- Job: grip the supply wires just inside a robot arm's base, so that neither the turning of the first joint nor a tug reaches the solder joints of the base's cable socket.
- It sits in a plain 20 mm bore in cast aluminium. About 36 mm of the bore's length is free between the socket's tail and the hollow of the base.
- It is pushed in from the socket side and must stay put without tools.
- Wires, measured from the bore's axis: a bundle of two AWG16 and two AWG24 wires, about 3.6 mm across, 2 mm above it; one AWG16 earth wire, about 1.8 mm across, 5 mm below it.
- Motion: the wires beyond it twist up to 175° each way.
- Surroundings: indoors, some oil mist.
- 1,500 a year.

The grommet has to hold wires and bore by squeeze alone, so it is compression moulded in NBR, which also stands oil mist.

It is a 6 mm thick plug, short against the 36 mm of free bore. Its leading end is 19.6 mm across and enters the 20 mm bore freely. It widens to 21.2 mm, which it keeps over the last millimetre, so the rubber there is squeezed by 0.6 mm all round. That barb is at the trailing end, so the plug starts easily and tightens as it goes home.

Two straight holes of 3.6 and 1.8 mm grip the bundle and the earth wire separately. About 4.3 mm of rubber stands between the holes, and 3.9 mm between the earth hole and the leading end's rim. A knife slit from each hole to the rim lets the wires in.

The model, in build123d:

```python
"""Base grommet, with its leading end at z = 0. Y points down in the base, so the bundle's hole, above the bore's axis, has the negative y.
The knife slit from each hole to the rim isn't drawn."""

from math import hypot
from types import SimpleNamespace as Sizes
from build123d import *

BUS_HOLE = {16: 3.6, 20: 2.2}
SOCKET = Sizes(z=20, flange=30, t=2.5, holes=23, m=3, barrel_d=22, barrel=11, tail_d=19, tail=10, bore=20, thread=7)
BASE_GROMMET = Sizes(depth=34, length=6, bus=(0, -2), earth=(0, 5), earth_d=1.8)


def chamfered(corners):
    """Corners (r, z) or (r, z, chamfer) as plain points."""
    points = []
    for k, (r, z, *edge) in enumerate(corners):
        for r1, z1, *_ in (corners[k - 1], corners[(k + 1) % len(corners)]) if edge else ():
            share = edge[0] / hypot(r1 - r, z1 - z)
            points.append((r + (r1 - r) * share, z + (z1 - z) * share))
        points += [] if edge else [(r, z)]
    return points


def half_section(corners):
    """The sketch of a turned piece, on the XZ plane."""
    return Face(Wire.make_polygon([(r, 0, z) for r, z in chamfered(corners)]))


def turned(corners):
    with BuildPart() as piece:
        revolve(half_section(corners), Axis.Z)
    return piece.part


def wire_holes(holes):
    """holes: places (x, y) with their diameters."""
    with BuildSketch() as sketch:
        for at, d in holes:
            with Locations(at):
                Circle(d / 2)
    return sketch.sketch


def base_grommet_form():
    """Its rim is a barb that holds it in the socket's bore."""
    g, root, crest = BASE_GROMMET, SOCKET.bore / 2 - 0.2, SOCKET.bore / 2 + 0.6
    body = turned([(0, 0), (root, 0), (root + 0.3, g.length / 2), (crest, g.length - 1), (crest, g.length), (0, g.length)])
    return body, wire_holes([(g.bus, BUS_HOLE[16]), (g.earth, g.earth_d)])


def grommet(body, holes):
    with BuildPart() as piece:
        add(body)
        extrude(holes, body.bounding_box().max.Z, mode=Mode.SUBTRACT)
    return piece.part


result = grommet(*base_grommet_form())
```
